The moving table of an air slide ends its outward stroke when a block on its side meets a fixed, soft-tipped bolt. Sizes in mm, from the table's front end, its centre line and the mounting base.
- Seat: a recess in the table's side, 1 deep, with its floor 26.5 out, from 47.45 to 66.05 back and open above and below.
- Threads in the seat: M4, 52.5 and 61 back, 26 up, through a wall 6.5 thick with a steel bar behind it.
- Bolt tip: 6 in diameter, 35.5 out, 27 up, meeting the block 47.5 back.
- The fixed body lies below, up to 20.5.
- The table's top is at 34, and tooling may cover it.
- Room outward: to 50.
- Knock: 511 N toward the rear, at every stroke in the worst case.
- 3,000 a year.

The block is 18.5 mm long and fits the recess with 0.1 mm of play, so its rear end backs against the shoulder if the screws ever slip. It spans 21.5 to 32.5 mm up, clear of the body and below the table top. It reaches 40.5 mm out, 2 mm past the tip.

The tip pushes 9 mm outside the seat, a moment of 4.6 N m. The front screw is 13.2 mm from the edge on which the block would tip, so it sees about 350 N at most. An M4 screw at 2 N m holds some 2,500 N.

Counterbores 5 mm deep hide the screw heads. The front one leaves 1.25 mm of metal behind the stop face, which needs an endurance test.

A rectangular block with two holes is simplest milled from 6061-T6 flat bar, then anodised.

The model, in CadQuery:

```python
"""Stop block.

z runs rearward from the block's stop face, 47.5 behind the table's front end.
x is taken from the centre line, negative toward the block's side, and y up from the mounting base.
"""

import cadquery as cq

HALF_WIDTH = 27.5  # centre line to the table's side
EDGE = 0.3  # broken edges and hole mouths
CLEAR = {2: 2.2, 3: 3.4, 4: 4.5}
COUNTERBORE = {3: 6.2, 4: 7.5}
RECESS = 1
LIP_Y = 21.5
SEATED_X = -HALF_WIDTH + RECESS
BLOCK_X = -40.5
BLOCK_Y = (LIP_Y, 32.5)
BLOCK_L = 18.5
BLOCK_SCREW_Y, BLOCK_SCREW_Z, BLOCK_SUNK = 26, (5, 13.5), 5

block = (
    cq.Workplane("XY", origin=(BLOCK_X, BLOCK_Y[0], 0))
    .box(SEATED_X - BLOCK_X, BLOCK_Y[1] - BLOCK_Y[0], BLOCK_L, centered=False)
    .edges("|Z")
    .chamfer(EDGE)
    .faces("<Z or >Z")
    .edges()
    .chamfer(EDGE)
)

# local x runs along z and local y along y
screw_face = cq.Plane(origin=(BLOCK_X, 0, 0), xDir=(0, 0, 1), normal=(-1, 0, 0))
block = (
    block.copyWorkplane(cq.Workplane(screw_face))
    .pushPoints([(z, BLOCK_SCREW_Y) for z in BLOCK_SCREW_Z])
    .cboreHole(CLEAR[4], COUNTERBORE[4], BLOCK_SUNK)
    .faces("<X")
    .edges("%CIRCLE")
    .chamfer(EDGE / 2)
)

result = block
```
